Two varistor blocks work in parallel in a surge cartridge, in series with a gas tube. We need the conductor that joins their inner faces to the tube, all by soldering.

Depth counts from the first block's inner face, height from the blocks' lower edge, y from their middle. The blocks are 35 mm wide and 42 high, and the second one's face is at depth 0.8. The tube's face is at depth 0.6, centred at y 1.5 and height -12.1, and is flat over 19.2 mm diameter. Each joint needs 0.1 mm for solder. A plastic partition just below the blocks has a passage 14.8 mm wide.

The blocks' outer faces carry a plate of the other polarity, 31 mm wide, which crosses over their top at height 42.8. Keep away from it.

One surge brings 25 kA and 156,000 A²s through this part. The air is -40 to 70 °C. One goes in each cartridge, 50,000 a year.

Between the blocks there's 0.8 mm, and two solder joints take 0.2 of it, so the plate is 0.6 mm thick. Copper suits it: it solders well and carries the surge in that thickness.

The plate is 31 x 37.6 mm and stays about 2 mm inside the blocks' edges. That leaves 2 + 3.4 + 2 = 7.4 mm over a block's side edge to the outer plate, and 3 mm through air to its top.

A 14 mm wide tail runs down through the partition to the tube. Its 8.4 mm² carry the whole surge: 156,000 A²s × 17.2 nΩ m / ((8.4 mm²)² × 3.45 J/cm³K) = 11 K.

The tube's face isn't in line with the plate, so the tail steps sideways by 0.6 mm just below the blocks. Its end has 5 mm corner radii. Square corners would lie 9.9 mm from the tube's centre, past the flat's 9.6 mm.

It's blanked and joggled in a progressive die and tin plated for soldering.

CAD program (CadQuery, mm):

```python
"""Centre electrode. The first block's inner face is at x = -2.3, and depth runs toward -x. The blocks' lower edge is at z = 41.6, their middle at y = 0."""

from math import atan2, cos
import cadquery as cq

PLAY = 0.2  # between moulded pieces
BLADE_T = 1.2
ROOM_X = 8
SOLE_X = ROOM_X - PLAY
WEB_X = (1.8, 2.8)
MOV_T = 3.4
SOLDER = 0.1
OUTER_T, OUTER_R, CENTRE_T, PLATE_Y, PLATE_Z, TAIL_W = 0.6, 0.5, 0.6, 15.5, (43.8, 81.4), 14
MOV_X = [WEB_X[0] - OUTER_T - SOLDER - MOV_T - n * (MOV_T + CENTRE_T + 2 * SOLDER) for n in (0, 1)]
TUBE_T = 3.4
TUBE_AT = (1.5, 29.5)
TUBE_X = WEB_X[0] - BLADE_T - SOLDER - TUBE_T  # the tube's face that the tail is soldered to
CENTRE_X, TAIL_X = (x - SOLDER - CENTRE_T / 2 for x in (MOV_X[0], TUBE_X))
CENTRE_LINE = [(TAIL_X, TUBE_AT[1] - TAIL_W / 2), (TAIL_X, 39.7), (CENTRE_X, 41.2), (CENTRE_X, PLATE_Z[1])]


def about(middle, half):
    return (middle - half, middle + half)


def pad(plane, start, end, outline):
    """Draws corners (u, v, radius) on a plane and extrudes them from start to end along its normal."""
    body = cq.Workplane(plane).workplane(offset=start).polyline([p[:2] for p in outline]).close().extrude(end - start)
    for u, v, r in outline:
        if r:
            middle = cq.Plane.named(plane).toWorldCoords((u, v, (start + end) / 2))
            body = body.edges(cq.selectors.NearestToPointSelector(middle.toTuple())).fillet(r)
    return body


def band(line, t, r):
    """The outline of a strip of thickness t that is bent along a centre line with the inner radius r."""
    points = [complex(*p) for p in line]
    ways = [(b - a) / abs(b - a) for a, b in zip(points, points[1:])]
    edges = {1: [], -1: []}
    for p, a, b in zip(points, ways[:1] + ways, ways + ways[-1:]):
        turn = round(atan2((b / a).imag, (b / a).real), 9)
        for side in edges:
            q = p + side * 1j * (a + b) / abs(a + b) * t / 2 / cos(turn / 2)
            edges[side].append((q.real, q.imag, 0 if not turn else r if turn * side > 0 else r + t))
    return edges[1] + edges[-1][::-1]


def centre_outline():
    (y0, y1), (z0, z1), end = about(TUBE_AT[0], TAIL_W / 2), PLATE_Z, TUBE_AT[1] - TAIL_W / 2
    return [(-PLATE_Y, z0, 2), (y0, z0, 1), (y0, end, 5), (y1, end, 5), (y1, z0, 1), (PLATE_Y, z0, 2), (PLATE_Y, z1, 2), (-PLATE_Y, z1, 2)]


electrode = pad("XZ", -PLATE_Y, PLATE_Y, band(CENTRE_LINE, CENTRE_T, OUTER_R))
electrode = electrode.intersect(pad("YZ", -SOLE_X, 0, centre_outline()))

result = electrode
```
